This is the face of a 19-inch, 2U RF generator of at most 12 kg and 500 mm depth. It carries the controls and holds the unit's front in the rack. Until the rear brackets are screwed on, the whole unit may hang from it. Datum: bottom middle, y to the operator's left, z up (mm).

- Rack to IEC 60297: M6 screws 465.1 x 76.2 apart; 88.9 pitch between units.
- Case, 440 wide: M4 points at y = ±211.5, z = 20, 58 and 73.
- Display: view 132 x 39 at (75, 44), M3 posts at ±88, ±27 from there.
- Six keys, 6.8 thick: y = -84, -106 and -128, z = 27 and 48. Their board's M3 posts: y = -68 and -143, z = 17 and 71.
- Encoder with M7 bush at (-191, 36); snap-in mains switch, cut-out 22 x 28.5, at (181, 40).
- M4 earth point at (175, 72).
- 400 a year, no moulds.

The worst load comes while the unit hangs by its ears. With the weight at mid-depth, 12 × 9.81 × 0.25 = 29 Nm, or 193 N at each rack screw over the 76.2 mm between them. Each screw stands 21 mm outside the case's studs. The upper half of the panel's height, less its two stud holes, is 36 mm, so a 3.42 mm sheet sees 193 × 21 / (36 × 3.42² / 6) = 58 MPa. Aluminium 5052-H32 yields at about 190 MPa.

The panel is a flat blank of 482.6 x 88.1 mm, which leaves 0.8 mm to the next unit. All its openings are laser cut in one pass. The rack slots are 10.3 x 6.8 mm, so M6 screws have about 2 mm of play to each side for the rails.

Studs and standoffs are pressed into 4 and 4.2 mm holes, which keeps screw heads off the front. Keys get 8 mm holes, 0.6 mm clear all round, so they don't rub. The panel is painted light grey, with the earth point masked so that it conducts.

The model, in build123d:

```python
"""Front panel, lying on its face: x is the brief's y, y is the brief's z, and the front is at z = 0."""

from build123d import *

CLINCH_D = 4.2
PANEL_W, PANEL_H, PANEL_T, RACK_HOLES = 482.6, 88.1, 3.42, (465.1, 76.2)
PANEL_STUDS = [(s * 211.5, z) for s in (-1, 1) for z in (20, 58, 73)]
LCD, LCD_VIEW = (75, 44), (132, 39)
LCD_POSTS = [(LCD[0] + y, LCD[1] + z) for y in (-88, 88) for z in (-27, 27)]
KEY_POSTS = [(y, z) for y in (-68, -143) for z in (17, 71)]
KEYS = [(y, z) for z in (48, 27) for y in (-84, -106, -128)]
KNOB, SWITCH, PANEL_EARTH = (-191, 36), (181, 40), (175, 72)
SWITCH_CUT = (22, 28.5)
CUT = Mode.SUBTRACT


def rounds(points, d, mode=Mode.ADD):
    with Locations(*points):
        Circle(d / 2, mode=mode)


with BuildPart() as panel:
    with BuildSketch():
        with Locations((0, PANEL_H / 2)):
            RectangleRounded(PANEL_W, PANEL_H, 1.5)
            with GridLocations(*RACK_HOLES, 2, 2):  # IEC 60297, for M6
                SlotOverall(10.3, 6.8, mode=CUT)
        with Locations(LCD):
            RectangleRounded(*LCD_VIEW, 2, mode=CUT)
        with Locations(SWITCH):
            Rectangle(*SWITCH_CUT, mode=CUT)
        rounds(KEYS, 8, CUT)
        rounds([KNOB], 7.4, CUT)
        rounds(LCD_POSTS + KEY_POSTS, CLINCH_D, CUT)
        rounds([*PANEL_STUDS, PANEL_EARTH], 4, CUT)
    extrude(amount=PANEL_T)

result = panel.part
```
